Side wall for the tipping hopper of a small carrier of sand and gravel. Two per machine, 800 a year.

Datum: hinge axis; x rearward, z up.
- Floor sheet, 3 mm thick, bent to 3 mm inside radius, 664 mm wide between the two walls, outer face through (-110, 232), (114, 37), (771, 37), (771, 323) and (899, 640). It is welded to this wall along its whole length.
- Rim tubes, 20 mm square, lie on the wall's outside under its top edge: from (-110, 232) to (17, 378), then 940 mm rearward, rising at 16.5 degrees.
- A 20 mm square rim tube lies behind the top of the back, between the walls.
- A folded bracket for the loading arms is welded on outside, low down, from x = 380 to 790.

Load: up to 500 kg of damp soil, about 4 kPa sideways at the bottom, and stones thrown in. The inside must be smooth, and the seams reachable with a torch.

With about 4 kPa of side pressure, and rim and bracket to stiffen it, the wall can be plain sheet: 3 mm S235, laser cut. It has no folds, so the same blank makes the left and the right wall.

It stands outside the floor sheet's edges, and its own lower edge is flush with the floor's outer face. That puts the seam on the outside corner, open to the torch, and leaves the inside smooth for the load to slide.

At the back the wall runs on past the sheet, 19 mm at the bottom and about 36 mm near the top. This gives a ledge for a fillet weld behind the back, and it covers the ends of the rear rim tube. The front and top edges follow the rim tubes, which are welded along them.

The model, in CadQuery:

```python
"""Hopper side. x runs rearward from the hinge axis, z up from the ground; the hinge axis lies at z = 385."""

from math import cos, radians, sin
import cadquery as cq


def polar(start, length, angle):
    return start[0] + length * cos(radians(angle)), start[1] + length * sin(radians(angle))


SHEET = 3
FLOOR = 422
RIM = 20
NOSE_ANGLE, NOSE_FOOT, HOPPER_REAR = 41, (114, FLOOR), 790
NOSE = polar(NOSE_FOOT, 297, 180 - NOSE_ANGLE)
KNEE = polar(NOSE, 194, 90 - NOSE_ANGLE)
RIM_ANGLE = 16.5
RIM_L = 940
BACK_KNEE = 708
CREST = polar(KNEE, RIM_L, RIM_ANGLE)


side = (
    cq.Workplane("XZ")
    .polyline([
        NOSE,
        NOSE_FOOT,
        (HOPPER_REAR, FLOOR),
        (HOPPER_REAR, BACK_KNEE),
        polar(CREST, RIM + 8, RIM_ANGLE - 90),
        CREST,
        KNEE,
    ])
    .close()
    .extrude(SHEET / 2, both=True)
    .edges("|Y")
    .edges(cq.selectors.NearestToPointSelector((NOSE_FOOT[0], 0, NOSE_FOOT[1])))
    .fillet(6)
)

result = side
```
